A camera inside a dry housing is tilted ±50° by a micro servo through a pair of gears, and the gear on the servo is still to be designed, 30 a year. It meshes with a sector of 36 teeth, module 1, 20°, 4 mm wide, whose axis is 30 mm from the servo's; the servo gives up to 0.18 N m through a splined shaft 4.8 mm across with an M2 thread in its end. Taking the sector's face on the servo's side as zero, the servo's case ends 0.5 mm below it, the spline ends 2.5 mm above it, and a fixed arm stands at 8.3 mm; the gears should run quietly without grease near the lens.

The axis distance settles the tooth count: 2 x 30 / 1 − 36 = 24 teeth. The servo then turns ±75° for the camera's ±50°.

Acetal runs quietly and without grease. The blank is turned and bored in one chucking, so the bore is true to the rim, and then hobbed. At full servo torque a tooth carries 0.18 / 0.012 = 15 N. With a form factor of 0.34 that is 15 / (1 x 4 x 0.34) = 11 MPa, which acetal bears easily at the sector's own 4 mm width. The teeth are thinned by 0.1 mm, so that they do not bind if the axes sit slightly close.

The bore is 4.7 mm and 2.5 mm deep. The metal spline cuts its own grip as the gear is pressed on. A web of 1.5 mm remains for an M2 screw, whose head ends 2.3 mm short of the arm.

CAD program (FreeCAD, mm):

```python
"""Tilt pinion."""

import math
import FreeCAD as App
import Part
from FreeCAD import Vector

CLEAR = {2: 2.4, 2.5: 2.9, 3: 3.4, 4: 4.5, 5: 5.5, 6: 6.6}
MODULE = 1
PINION_TEETH = 24
BACKLASH = 0.2
GEAR_W = 4
SERVO_SPLINE = 4.8
SPLINE_DEEP = 2.5


def polar(radius, angle):
    return Vector(radius * math.cos(math.radians(angle)), radius * math.sin(math.radians(angle)), 0)


def spline(points):
    curve = Part.BSplineCurve()
    curve.interpolate(points)
    return curve.toShape()


def gear_face(teeth):
    """An involute wheel of 20 degrees with a tooth on +x."""
    pitch = MODULE * teeth / 2
    base, root, tip = pitch * math.cos(math.radians(20)), pitch - 1.25 * MODULE, pitch + MODULE
    involute = lambda r: math.tan(a := math.acos(min(base / r, 1))) - a
    half = lambda r: math.degrees((math.pi * MODULE / 2 - BACKLASH / 2) / (2 * pitch) + involute(pitch) - involute(r))
    radii = [root + (tip - root) * k / 4 for k in range(5)]
    edges = []
    for angle in (360 * k / teeth for k in range(teeth)):
        edges += [
            spline([polar(r, angle - half(r)) for r in radii]),
            Part.Arc(polar(tip, angle - half(tip)), polar(tip, angle), polar(tip, angle + half(tip))).toShape(),
            spline([polar(r, angle + half(r)) for r in radii[::-1]]),
            Part.Arc(polar(root, angle + half(root)), polar(root, angle + 180 / teeth), polar(root, angle + 360 / teeth - half(root))).toShape(),
        ]
    return Part.Face(Part.Wire(edges))


pinion = gear_face(PINION_TEETH).extrude(Vector(0, 0, GEAR_W))
pinion = pinion.cut(Part.makeCylinder((SERVO_SPLINE - 0.1) / 2, SPLINE_DEEP))  # pressed on the servo's spline
pinion = pinion.cut(Part.makeCylinder(CLEAR[2] / 2, GEAR_W + 2, Vector(0, 0, -1)))

result = pinion
Part.show(result)
```
